A two-finger gripper has a body split down the middle. This is the rear half. x runs across, y back from the split, z from the robot's tool face.

- It sits on a neck at z 22, round a tongue 40 mm wide and 16 thick that ends at z 31. Two M4 screws from the front cross the tongue at x ±12, z 27.5; two M3 join the halves at x ±27, z 39.
- Servo: x ±21, z 32.5 to 58.5, back to y 9. Its lead comes up from the neck. Its pinion, 16 mm across, turns at x 6.1, z 49.9, from y 10 to 19.5.
- Two gears, 26 mm across, from y 10 to 20, on shafts at x ±12, z 68. Each shaft runs in a bush, 10 mm outside and 5 long.
- Fixed 5 mm pins for the outer links at x ±32, z 52. The links are 18 mm wide, centred on the split, and swing outward.
- Each finger presses with up to 160 N when nearly closed, and up to 340 N when wide open, where the links lean 61.5° outward. Staff may touch the body. 50 a year.

All the shafts, pins and gears need their places held in one piece, so this half is milled from 6061-T6 plate. The working pockets all open toward the split, which makes two set-ups enough: one for the inside, one for the outside.

The body is 27 mm deep. The gears' pocket goes to 20.2 mm, 0.2 mm past their faces, and a round pocket beside it clears the pinion. That leaves 6.8 mm behind the gears for the 5 mm long bushes, whose bores run right through.

The links' slot is 9.2 mm deep, half their width plus 0.2 mm of play, and is open at the top and sides so that the fingers can swing. The outer pins sit in holes 7 mm deep in its floor. Servo and tongue have pockets with 3.2 mm corners, which a 6 mm cutter can follow, and a shallow channel takes the lead.

The M4 and M3 threads are blind, so the rear shows no screws. Its edges are rounded to 8 mm for people's hands, and the part is anodised black.

The model, in build123d:

```python
"""Gripper back."""

import math
from build123d import *

NECK_H = 22
TONGUE = (40, 16, 9)
PALM = [(0, NECK_H, 0), (28, NECK_H, 16), (43, 46, 24), (41, 84, 12), (0, 84, 0)]
PALM_T, PALM_EDGE, PALM_PANEL, PALM_PANEL_DEPTH = 27, 8, ((-16, 16), (34, 60)), 0.5
INNER_PIVOT = (12, 68)
OUTER_PIVOT = (32, 52)
LINK_W = 18
LINK_PLAY = 0.2
MODULE = 1
GEAR_TEETH = 24
PINION_TEETH = 14
GEAR_Y = (10, 20)
PINION_ANGLE = 252
PINION = tuple(p + MODULE * (GEAR_TEETH + PINION_TEETH) / 2 * f(math.radians(PINION_ANGLE)) for p, f in zip(INNER_PIVOT, (math.cos, math.sin)))
SERVO_X, SERVO_Y, SERVO_Z = (-21, 21), (-22, 9), (32.5, 58.5)
TONGUE_SCREWS = [(-12, 27.5), (12, 27.5)]
PALM_SCREWS = [(-27, 39), (27, 39)]
PITCH = {2: 0.4, 2.5: 0.45, 3: 0.5, 4: 0.7, 5: 0.8, 6: 1, 8: 1.25, 10: 1.5, 16: 1.5, 22: 1, 24: 1}
CUT = Mode.SUBTRACT
Y = Vector(0, 1, 0)


def sin(degrees):
    return math.sin(math.radians(degrees))


def tan(degrees):
    return math.tan(math.radians(degrees))


def outline(points, plane=Plane.XY, chamfers=False):
    """A face through points (u, v); a third number rounds that corner, or chamfers it."""
    edges, corners = [], []
    for k, point in enumerate(points):
        before, here, after = (Vector(*points[(k + i) % len(points)][:2]) for i in (-1, 0, 1))
        size = point[2] if len(point) > 2 else 0
        back, on = (before - here).normalized(), (after - here).normalized()
        half = back.get_angle(on) / 2
        leg = size if chamfers or not size else size / tan(half)
        corners.append((here + back * leg, here + on * leg))
        if size and chamfers:
            edges.append(Edge.make_line(*corners[-1]))
        elif size:
            edges.append(Edge.make_three_point_arc(corners[-1][0], here + (back + on).normalized() * (size / sin(half) - size), corners[-1][1]))
    edges += [Edge.make_line(a[1], b[0]) for a, b in zip(corners, corners[1:] + corners[:1]) if (a[1] - b[0]).length > 1e-6]
    face = Face(Wire(edges))
    return plane * (face if face.normal_at().Z > 0 else -face)


def half_section(points):
    """The half section (radius, z, chamfer) of a round piece."""
    return outline(points, Plane.XZ, chamfers=True)


def both_sides(points):
    """An outline from its right half, which starts and ends on the centre line."""
    return [*points[1:-1], *((-p[0], *p[1:]) for p in points[-2:0:-1])]


def sink(places, points):
    tool = Solid.revolve(half_section([(0, points[0][1]), *points, (0, points[-1][1])]), 360, Axis.Z)
    add([place * tool for place in places], mode=CUT)


def drill(places, d, depth, above=0):
    """Holes that start at each place and go down its z."""
    sink(places, [(d / 2, above), (d / 2, -depth)])


def tap(places, d, depth, blind=False, above=0):
    """Tapped holes at the major diameter; a blind one is drilled three pitches deeper."""
    core = (d - PITCH[d]) / 2
    sink(places, [(d / 2, above), (d / 2, -depth), *([(core, -depth), (core, -depth - 3 * PITCH[d])] if blind else [])])


def about(size, centre=0):
    return centre - size / 2, centre + size / 2


def across_y(y):
    """The plane of x and z at y; it extrudes toward -y."""
    return Plane.XZ.offset(-y)


def facing(x, y, z, way):
    return Location(Plane((x, y, z), z_dir=way))


def oblong(us, vs, radius=0):
    return [(us[0], vs[0], radius), (us[1], vs[0], radius), (us[1], vs[1], radius), (us[0], vs[1], radius)]


SLOT_HALF = LINK_W / 2 + LINK_PLAY


def palm(side):
    """Half of the gripper's body, between y = 0 and side * PALM_T, with the pockets that both halves have."""
    def pocket(points, depth):
        extrude(outline(points, across_y(depth if side > 0 else 0)), depth, mode=CUT)

    with BuildPart() as part:
        extrude(outline(both_sides(PALM), across_y(PALM_T if side > 0 else 0)), PALM_T)
        fillet([e for e in part.faces().sort_by(Axis.Y)[-1 if side > 0 else 0].edges()], PALM_EDGE)
        pocket(both_sides([(0, 58, 0), (24, 58, 0), (24, 44.5, 3.2), (60, 44.5, 0), (60, 96, 0), (0, 96, 0)]), SLOT_HALF)
        pocket(oblong(about(TONGUE[0] + 6.6), (0, NECK_H + TONGUE[2] + 0.2), 3.2), TONGUE[1] / 2)
        pocket(oblong(about(10), (NECK_H, SERVO_Z[0] + 5)), 4)
        pocket(oblong((SERVO_X[0] - 0.1, SERVO_X[1] + 0.1), (SERVO_Z[0] - 0.1, SERVO_Z[1] + 0.1), 3.2), abs(SERVO_Y[side > 0]))
        drill([facing(x * OUTER_PIVOT[0], side * SLOT_HALF, OUTER_PIVOT[1], Y * -side) for x in (-1, 1)], 5, 7)
    return part.part


with BuildPart() as part:
    add(palm(1))
    with BuildSketch(across_y(GEAR_Y[1] + LINK_PLAY)):
        with Locations((0, INNER_PIVOT[1])):
            SlotCenterToCenter(2 * INNER_PIVOT[0], MODULE * (GEAR_TEETH + 3.4))
        with Locations(PINION):
            Circle(MODULE * (PINION_TEETH + 4) / 2)
    extrude(amount=GEAR_Y[1] + LINK_PLAY, mode=CUT)
    extrude(outline(oblong(*PALM_PANEL, 4), across_y(PALM_T)), PALM_PANEL_DEPTH, mode=CUT)
    drill([facing(x * INNER_PIVOT[0], GEAR_Y[1] + LINK_PLAY, INNER_PIVOT[1], -Y) for x in (-1, 1)], 10, PALM_T)
    tap([facing(x, TONGUE[1] / 2, z, -Y) for x, z in TONGUE_SCREWS], 4, 11, blind=True)
    tap([facing(x, 0, z, -Y) for x, z in PALM_SCREWS], 3, 8, blind=True)

result = part.part
```
